We need the front half of the cover round a delivery robot's base, 2,000 a year, for indoor use with luggage leaning on it. Heights are from the floor, other sizes from the robot's upright axis.

- Bumper, top at 112: your foot shuts in its lip, at half-width 255, reach 273 ahead, corner radius 30.
- Deck, top at 372: radius 226. The lidar looks out above it.
- Rear cover: meets yours in the plane through the axis. Its tongues, 20 high and 10 long, lie 1.7 to 3.5 under the face at heights 125, 195, 285 and 354.
- Frame threads facing forward: M3 at ±16, 208 ahead, height 320; M4 at ±50, 238 ahead, height 144.
- Frame threads facing sideways: M4, 7 behind the axis, heights 150 and 330, seats 4.5 under the face.
- Dark sensor panel: 158 wide, 2.5 thick, from height 130 up, with lamp lenses beside it. The lenses reach out to ±97 at the foot and ±121 at their top, height 276. Three toes on the panel, 16 wide at 0 and ±66, drop 4 behind your edge, 1.5 to 3.7 under the face; its top turns in level with the deck.
- On the middle line: a sonar, 50 x 22, at height 278, set in the panel, and a depth camera, 50 x 14, at height 303, behind the panel. Both reach into your wall.
- Loudspeakers: 52 square, at ±113, height 322.

No screw may show.

The shape runs from a crowned square at the bumper to a circle at the deck, with many openings, so I mould it in ABS with a 3 mm wall. All front openings are cut fore and aft, so the mould needs no slides for them.

The sensor panel and lenses lie in a recess 2.6 mm deep. The four front screws sit in wells inside that recess, and the panel hides them.

At each side three tongues reach behind the rear cover, at heights 150, 240 and 330, between the rear cover's own four. The top and bottom ones are screwed to the frame. They are 2.8 mm thick, against 1.8 mm for the middle one, so that a countersunk M4 head sinks in under the rear cover's lip. Their holes are drilled after moulding, as they point sideways.

Ten slots 4.2 mm high in front of each loudspeaker let the sound out.

The model, in FreeCAD:

```python
"""Front skirt."""

import math
import FreeCAD as App
import Part
from FreeCAD import Vector

WALL = 3
SEAM = 0.5
DRAFT = 1
LEAST_DRAFT = 0.6
FOOT = (112, 255, 273, 254, 30, 30, 27, 23)
SKIRT = (FOOT, (150, 246, 261, 247, 62, 66, 26, 22), (200, 237, 245, 238, 115, 125, 24, 22), (260, 233, 234, 233, 175, 190, 22, 22),
         (320, 231, 231, 231, 218, 226, 22, 22), (370, 230, 230, 230, 230, 230, 22, 22), (420, 230, 230, 230, 230, 230, 22, 22))
REAR_TURNS = (8, 16)  # the least, behind the widest line
WAIST_R = 230
SKIRT_Z = 112.5
SLOT_Z = 372
SLOT_TOP = 396
SLOT_BEVEL = (1.4, 5)
PANEL_HALF = 79
PANEL_Z = 130
PANEL_T = 2.5
TOE_XS = (-66, 0, 66)
TOE_W = 16
TOE_H = 4
TOE_LIP = 1.5
PANEL_FOOT_Y, PANEL_FOOT_R = -267.7, 420
GLOW_EDGE = ((97, PANEL_Z), (104, 205), (121, 276))
GRILLE_X, GRILLE_Z, GRILLE_PITCH, GRILLE_SLOT = 95, 363, 9, 4.2
GRILLE_ENDS = (149, 149, 149, 149, 148, 146, 143, 139, 134, 128)
SONAR_Z = 278
SONAR_W = 50
SONAR_H = 22
DEPTH_CAMERA, DEPTH_CAMERA_Z = (50, 19, 14), 303  # behind the infrared-clear panel; it sees the floor from 0.35 m ahead of the bumper
FRONT_WELLS = [(x, -208, 320) for x in (-16, 16)] + [(x, -238, 144) for x in (-50, 50)]
WELL_D = 9.6
SEAM_SCREW_ZS, SEAM_SCREW_Y, FRONT_LAP_ZS, REAR_LAP_ZS = (150, 330), 7, (240,), (125, 195, 285, 354)
LAP_H, LAP_LIP, LAP_PLAY, LAP_L, LAP_DEEP, TONGUE_L, TONGUE_DEEP = 20, 1.6, 0.1, 10, 3.5, 15, 4.5
SEAM_HEAD_DEEP = 1.85
LED_W = 10
ANGLE_W = 24
DECK_T = 4
SIDES = (-1, 1)
X, Y, Z = Vector(1, 0, 0), Vector(0, 1, 0), Vector(0, 0, 1)
FAR = 400
CLEAR = {2.5: 2.9, 3: 3.4, 4: 4.5, 5: 5.5, 6: 6.6}
SUNK = {size: 2.24 * size for size in (3, 4, 5)}  # ISO 10642 heads


def tan(degrees):
    return math.tan(math.radians(degrees))


def polar(r, degrees, about=(0, 0)):
    return about[0] + r * math.cos(math.radians(degrees)), about[1] + r * math.sin(math.radians(degrees))


def outline(*corners):
    """A flat face through corners (x, y) or (x, y, radius)."""
    points, spans = [Vector(c[0], c[1], 0) for c in corners], []
    for k, corner in enumerate(corners):
        p, r = points[k], corner[2] if len(corner) > 2 else 0
        if not r:
            spans.append((p,))
            continue
        u, v = (points[k - 1] - p).normalize(), (points[(k + 1) % len(points)] - p).normalize()
        half = u.getAngle(v) / 2
        spans.append((p + u * (r / math.tan(half)), p + (u + v).normalize() * (r / math.sin(half) - r), p + v * (r / math.tan(half))))
    edges = []
    for a, b in zip(spans, spans[1:] + spans[:1]):
        if len(a) > 1:
            edges.append(Part.Arc(*a).toShape())
        if (a[-1] - b[0]).Length > 1e-6:
            edges.append(Part.makeLine(a[-1], b[0]))
    return Part.Face(Part.Wire(edges))


def symmetric(*half):
    """The outline of which half is the right side, from the bottom up."""
    return outline(*half, *[(-c[0], *c[1:]) for c in half[::-1] if c[0]])


def along_x(face, x0, x1):
    place = App.Placement(X * x0, App.Rotation(Vector(1, 1, 1), 120))
    return face.extrude(Z * (x1 - x0)).transformed(place.toMatrix())


def along_y(face, y0, y1):
    place = App.Placement(Y * y0, App.Rotation(X, 90))
    return face.extrude(Z * (y0 - y1)).transformed(place.toMatrix())


def along_z(face, z0, z1):
    return face.translated(Z * z0).extrude(Z * (z1 - z0))


def block(x=(-FAR, FAR), y=(-FAR, FAR), z=(0, 1100)):
    return Part.makeBox(*(abs(b - a) for a, b in (x, y, z)), Vector(min(x), min(y), min(z)))


def rod(at, way, d, length, draft=0):
    """A cylinder from at along way; with draft it widens on its way."""
    if draft:
        return Part.makeCone(d / 2, d / 2 + length * tan(draft), length, Vector(at), way)
    return Part.makeCylinder(d / 2, length, Vector(at), way)


def well(seat, way, t, length=40):
    """A screw well whose floor bears on seat, t under its visible face."""
    return rod(Vector(seat) + way * (WALL - t), way, WELL_D + 1.6 * t, length, DRAFT)


def quarter(half, reach, r, front_turn, side_turn):
    """Start, middle and end of a corner arc that lies between a crowned front and a crowned side, then the middle of the side's arc."""
    (c1, s1), (c2, s2) = polar(1, front_turn), polar(1, side_turn)
    u, v, det = half - r * (c2 - s1), reach - r * (c1 - s2), s1 * s2 - (1 - c1) * (1 - c2)
    front_r, side_r = (u * s2 - v * (1 - c2)) / det, (v * s1 - u * (1 - c1)) / det
    start = (front_r * s1, reach - front_r * (1 - c1))
    return [start, polar(r, 45, (start[0] - r * s1, start[1] - r * c1)), *(polar(side_r, a, (half - side_r, 0)) for a in (side_turn, side_turn / 2))]


def section(row, inset=0):
    height, half, front, rear, front_r, rear_r, *turns = row
    ahead = quarter(half - inset, front - inset, front_r - inset, *turns)
    behind = quarter(half - inset, rear - inset, rear_r - inset, *map(max, turns, REAR_TURNS))
    right = [*behind, (half - inset, 0), *[(x, -y) for x, y in ahead[::-1]]]
    ring = [*right, (0, inset - front), *[(-x, y) for x, y in right[::-1]], (0, rear - inset), right[0]][::-1]
    return Part.Wire([Part.Arc(*[Vector(x, y, height) for x, y in ring[k:k + 3]]).toShape() for k in range(0, 20, 2)])


def hull(rows, inset=0):
    """The smooth solid through the sections, inset under the visible face."""
    return Part.makeLoft([section(row, inset) for row in rows], True, False, False, 8)


visible = hull(SKIRT)


def on_hull(start, way):
    """Where a ray from inside meets the visible face."""
    inside = visible.common(Part.makeLine(start, start + way * (2 * FAR)))
    return max((v.Point for v in inside.Vertexes), key=way.dot)


def front_recess():
    return symmetric(*[(*p, r) for p, r in zip(GLOW_EDGE, (2, 500, 2))], (PANEL_HALF, GLOW_EDGE[-1][1]), (PANEL_HALF, SLOT_TOP))


def glow_slot(side, w):
    (_, low), _, (_, high) = GLOW_EDGE
    return outline((side * (88 - w / 2), low + 18 - w), (side * (88 + w / 2), low + 18 - w), (side * (98 + w / 2), high - 30 + w), (side * (98 - w / 2), high - 30 + w))


def slot_bevel():
    deep, wide = SLOT_BEVEL
    profile = outline((WAIST_R - 1.5 * deep, SLOT_Z + wide / 2), (WAIST_R + deep, SLOT_Z - 2 * wide), (WAIST_R + deep, SLOT_TOP + 2 * wide), (WAIST_R - 1.5 * deep, SLOT_TOP - wide / 2))
    return profile.rotated(Vector(), X, 90).revolve(Vector(), Z, 360)


def seam_plane(z):
    """On the right seam, with x out of the wall; near the top the wall counts as upright."""
    low, middle, high = (on_hull(Vector(0, SEAM, z + rise), X).x for rise in (-LAP_H / 2, 0, LAP_H / 2))
    lean = round(math.degrees(math.atan2(low - high, LAP_H))) * (z < SEAM_SCREW_ZS[1])
    return App.Placement(Vector(round(middle, 1), 0, z), App.Rotation(Y, -lean))


def seam_point(z, depth):
    return seam_plane(z).multVec(Vector(-depth, SEAM_SCREW_Y, 0))


def lap(z, way, play=0):
    """A tongue on each side that points along way, its root running out in the wall; with play, the rebates for them."""
    length, deep = (TONGUE_L, TONGUE_DEEP) if z in SEAM_SCREW_ZS else (LAP_L, LAP_DEEP)
    face, tip, half = play - LAP_LIP - LAP_PLAY, length + 5 * play, LAP_H / 2 + 5 * play
    root = way * round(on_hull(seam_point(z, deep - WALL + 1), Y * -way).y)
    inner = [((y + ANGLE_W / 2 - SEAM_SCREW_Y) * tan(LEAST_DRAFT) + lead_in - deep, way * y) for y, lead_in in ((tip, 0.4), (tip - 2, 0), (root, 0))]
    back = [(-2 * deep, way * tip), (-2 * deep, 0)] if play else inner
    plan = outline((face, 0), (face - tip * tan(DRAFT), way * tip), *back)
    side = outline(*[(way * y, s * (half - y * tan(2))) for s, y in ((-1, root), (-1, tip), (1, tip), (1, root))])
    tongue = along_z(plan, -LAP_H, LAP_H).common(along_x(side, -FAR, 0))
    right = seam_plane(z)
    left = App.Placement(Vector(-right.Base.x, 0, z), right.Rotation.inverted())
    return [tongue.transformed(right.toMatrix()), tongue.mirror(Vector(), X).transformed(left.toMatrix())]


def laps(way, play=0):
    return [solid for z in (SEAM_SCREW_ZS + FRONT_LAP_ZS if way > 0 else REAR_LAP_ZS) for solid in lap(z, way, play)]


def seam_screws():
    """Their heads, each with its way outward."""
    heads = []
    for z in SEAM_SCREW_ZS:
        p, out = seam_point(z, SEAM_HEAD_DEEP), seam_plane(z).Rotation.multVec(X)
        heads += [(Vector(s * p.x, p.y, p.z), Vector(s * out.x, 0, out.z)) for s in SIDES]
    return heads


def toes(front, back, low, high, play=0):
    """What lies at the panel's toes, between two depths behind its lower edge and two heights over it."""
    outer, inner = (rod((0, PANEL_FOOT_Y + PANEL_FOOT_R, PANEL_Z + low), Z, 2 * (PANEL_FOOT_R - depth), high - low) for depth in (front, back))
    return [outer.common(block((x - TOE_W / 2 - play, x + TOE_W / 2 + play), (-FAR, 0))).cut(inner) for x in TOE_XS]


def toe_slots(front=TOE_LIP - 0.15):
    return toes(front, 12, -TOE_H - 0.4, 2 * TOE_H + 0.5, 0.5)


def front_skirt_form(t):
    recess = along_y(front_recess().makeOffset2D(t + 0.2), -FAR, -120).cut(hull(SKIRT, PANEL_T + 0.1 + t))
    return hull(SKIRT, t).cut(recess).cut([well(p, -Y, t) for p in FRONT_WELLS])


def sonar_slot():
    r = (SONAR_H + 12) / 2
    x, low, high = (SONAR_W + 12) / 2 - r, SONAR_Z - r, SONAR_Z + r
    return Part.Face(Part.Wire([
        Part.makeLine(Vector(-x, low, 0), Vector(x, low, 0)),
        Part.Arc(Vector(x, low, 0), Vector(x + r, SONAR_Z, 0), Vector(x, high, 0)).toShape(),
        Part.makeLine(Vector(x, high, 0), Vector(-x, high, 0)),
        Part.Arc(Vector(-x, high, 0), Vector(-x - r, SONAR_Z, 0), Vector(-x, low, 0)).toShape(),
    ]))


drilled = True

skirt = front_skirt_form(0).common(block(y=(-FAR, -SEAM / 2), z=(SKIRT_Z, SLOT_Z)))
skirt = skirt.cut(front_skirt_form(WALL))
skirt = skirt.cut(slot_bevel())
skirt = skirt.fuse(laps(1)).removeSplitter()
skirt = skirt.cut(laps(-1, LAP_PLAY) + toe_slots())

windows = []
for side in SIDES:
    for k, end in enumerate(GRILLE_ENDS):
        low = GRILLE_Z - k * GRILLE_PITCH - GRILLE_SLOT / 2
        high = low + GRILLE_SLOT
        windows.append(outline((side * GRILLE_X, low, 1.5), (side * end, low, 1.5), (side * end, high, 1.5), (side * GRILLE_X, high, 1.5)))
    windows.append(glow_slot(side, LED_W + 2))
windows.append(sonar_slot())
windows.append(symmetric((DEPTH_CAMERA[0] / 2 + 2, SONAR_Z), (DEPTH_CAMERA[0] / 2 + 2, DEPTH_CAMERA_Z + DEPTH_CAMERA[2] / 2 + 1, 3)))
cuts = [along_y(face, -120, -120 - FAR) for face in windows]
cuts.append(block((-PANEL_HALF - 0.4, PANEL_HALF + 0.4), (-120 - FAR, -120), (SLOT_Z - DECK_T - 0.3, SLOT_Z + DECK_T + 0.3)))  # for the panel's flange
for size, wells in ((3, FRONT_WELLS[:2]), (4, FRONT_WELLS[2:])):
    cuts += [rod((x, -120, z), -Y, CLEAR[size], FAR) for x, _, z in wells]
skirt = skirt.cut(cuts)

if drilled:
    for head, out in seam_screws():
        skirt = skirt.cut([
            rod(head, -out, CLEAR[4], WALL),
            Part.makeCone(SUNK[4] / 2, 0, SUNK[4] / 2, head, -out),
            rod(head, out, SUNK[4], WALL),
        ])

result = skirt
Part.show(result)
```
